- Drives a timer's dial round once a day, yet lets a finger turn the dial ahead, clockwise from the front.
- Datum: the dial's axis, with Z = 0 on the floor of its well.
- Turns on a fixed hub, 8.66 mm across at Z 0 and 8.40 at Z 12.5. Running fits need 0.2 mm in all.
- Driven by a 10-tooth pinion: module 0.4, 20 degrees, shifted +0.35, Z 0 to 2.5, centres 17.0 mm, 7.5 turns a day. Its bearing also has 0.2 mm of play.
- Drives 96 internal teeth in the dial: tips at radius 12.0, roots at 12.5, radial drive faces, ramps over the whole pitch, Z 3 to 6.
- The dial's underside is at Z 3 outside radius 12; its sleeve, 11.1 mm across, ends at Z 5.4.
- Drive torque up to 0.2 N m; turning ahead at most 0.08 N m, for 48,000 clicks.
- 500,000 a year, dry rooms.

The ratio of 7.5 asks for 75 teeth. Their addendum is 1.1 modules, so they stay in mesh when the play opens the centres.

The ratchet asks for arms that are stiff in drive and soft when the dial is turned ahead. Four straight pawls do both: the drive loads them endwise and turns them outward into their teeth. At 0.2 N m each carries 200 / (4 x 12.4) = 4 N round the dial. Turned ahead, each arm, 0.8 mm thick and 2.5 wide, bends 0.53 mm over a free 12.6 mm, which is 38 MPa in glass-filled PBT, or 0.4% strain. The turning torque is about 0.04 N m.

The pawls reach radius 12.42 and rest there unloaded, so they do not creep. Stout posts carry them, with a 0.4 mm fillet at the root. Wheel and pawls are one moulding. Windows 1.8 mm wide under the arms let the rear half of a two-plate mould form their undersides.

The part in CadQuery (millimetres):

```python
"""Dial wheel."""

from math import acos, cos, degrees, radians, sin, tan
import cadquery as cq

DRAFT = 0.6
PLAY = 0.1
RUN = 0.2  # whole clearance of the wheel's bore on the hub
POINTER = 46
HUB = 8.4
RING_BACK = 12.5
SLEEVE_WALL = 1.2
RATCHET = 96
RATCHET_ROOT = 12.5
WHEEL_FACE = (0.2, 2.5)  # heights of the dial wheel's teeth
PAWLS, PAWL_ARM, PAWL_REACH, PAWL_FOOT, PAWL_TOP = 4, (13, 0.8), RATCHET_ROOT - 0.08, 2.8, 5.3  # the pawls rest unloaded in the ratchet, so they don't creep
PAWL_LEAN = 10 * 360 / RATCHET  # each is a straight strut, which the drive presses endwise and deeper into its tooth
PAWL_X, PAWL_Y = PAWL_REACH * cos(radians(PAWL_LEAN)), -PAWL_REACH * sin(radians(PAWL_LEAN))
PAWL_ROOT, PAWL_INNER = PAWL_Y + PAWL_ARM[0], PAWL_X - PAWL_ARM[1]
PAWL_POST = [(PAWL_X, 6.1, 0.5), (8, 8.4, 0.5), (6.3, 6.5, 0.5), (6.3, PAWL_ROOT, 0.4)]  # it stands on the wheel's web, clear of the ratchet and the next pawl
PAWL_FILLET, PAWL_WINDOW = 0.4, 0.5  # at the arm's root, and the margin of the window behind the arm
DIAL_MODULE = 0.4
DIAL_TEETH = 75
PRESSURE_ANGLE, SHIFT, BACKLASH = 20, 0.35, 0.2
DIAL_ADDENDUM = 1.1  # in modules; the dial wheel's longer teeth stay in mesh over the play of hub and journal
DRIVE_ANGLE = 160


def polar(radius, angle):
    return radius * cos(radians(angle)), radius * sin(radians(angle))


def drafted(d, depth):
    """The size of a post that is d across at its tip, so far below the tip."""
    return d + 2 * depth * tan(radians(DRAFT))


def post(d, root, tip):
    """A drafted boss or cored hole on the axis from Z = root to tip, d across at the tip."""
    height = abs(tip - root)
    cone = cq.Solid.makeCone(drafted(d, height) / 2, d / 2, height, cq.Vector(0, 0, root), cq.Vector(0, 0, tip - root))
    return cq.Workplane(obj=cone)


def prism(points, root, tip):
    """Extrudes a plan through corners (x, y) or (x, y, radius) from Z = root to tip."""
    body = cq.Workplane("XY", origin=(0, 0, root)).polyline([p[:2] for p in points]).close().extrude(tip - root)
    for x, y, radius in (p for p in points if p[2:]):
        corner = cq.selectors.NearestToPointSelector((x, y, (root + tip) / 2))
        body = body.edges("|Z").edges(corner).fillet(radius)
    return body


def gear_plan(module, teeth, facing, addendum):
    """Involute teeth of a wheel, with a gap at the angle facing."""
    shift, facing = -SHIFT, facing + 180 / teeth
    pitch, pressure = module * teeth / 2, radians(PRESSURE_ANGLE)
    base, root, tip = pitch * cos(pressure), pitch + module * (shift - 1.25), pitch + module * (shift + addendum)
    involute = lambda angle: degrees(tan(angle) - angle)
    half = 90 / teeth + degrees((2 * shift * tan(pressure) - BACKLASH / 2) / teeth) + involute(pressure)
    flank = [(r, half - involute(acos(base / r))) for r in (root, (root + tip) / 2, tip)]
    plan = cq.Workplane("XY")
    for k in range(teeth):
        middle = facing + k * 360 / teeth
        rise, fall = [[polar(r, middle + way * a) for r, a in flank] for way in (-1, 1)]
        plan = plan.lineTo(*rise[0]) if k else plan.moveTo(*rise[0])
        plan = plan.threePointArc(rise[1], rise[2]).lineTo(*fall[2]).threePointArc(fall[1], fall[0])
    return plan.close()


def pawl_window():
    """Opening in the dial wheel's web, through which a pawl is moulded."""
    inner, outer, end = PAWL_INNER - PAWL_WINDOW, PAWL_X + PAWL_WINDOW, PAWL_Y - PAWL_WINDOW
    return prism([(inner, end, PAWL_WINDOW), (outer, end, PAWL_WINDOW), (outer, PAWL_ROOT), (inner, PAWL_ROOT)], 0, PAWL_FOOT)


pawl = prism(
    [(PAWL_X, PAWL_Y), *PAWL_POST, (PAWL_INNER, PAWL_ROOT, PAWL_FILLET), (PAWL_INNER, -PAWL_INNER * tan(radians(PAWL_LEAN)))],  # its end is radial, like the drive face
    WHEEL_FACE[1],
    PAWL_TOP,
)
window = pawl_window()

wheel = (
    gear_plan(DIAL_MODULE, DIAL_TEETH, DRIVE_ANGLE - POINTER, DIAL_ADDENDUM)
    .extrude(WHEEL_FACE[1] - WHEEL_FACE[0])
    .translate((0, 0, WHEEL_FACE[0]))
    .union(post(HUB + 2 * SLEEVE_WALL + 0.4, WHEEL_FACE[1], PAWL_TOP))
    .union(post(HUB + 2 * SLEEVE_WALL + 0.4, WHEEL_FACE[0], PLAY / 2))
    .cut(post(drafted(HUB, RING_BACK - PAWL_TOP) + RUN, 0, PAWL_TOP))
)
for k in range(PAWLS):
    wheel = wheel.union(pawl.rotate((0, 0, 0), (0, 0, 1), k * 360 / PAWLS))
for k in range(PAWLS):
    wheel = wheel.cut(window.rotate((0, 0, 0), (0, 0, 1), k * 360 / PAWLS))

result = wheel
```
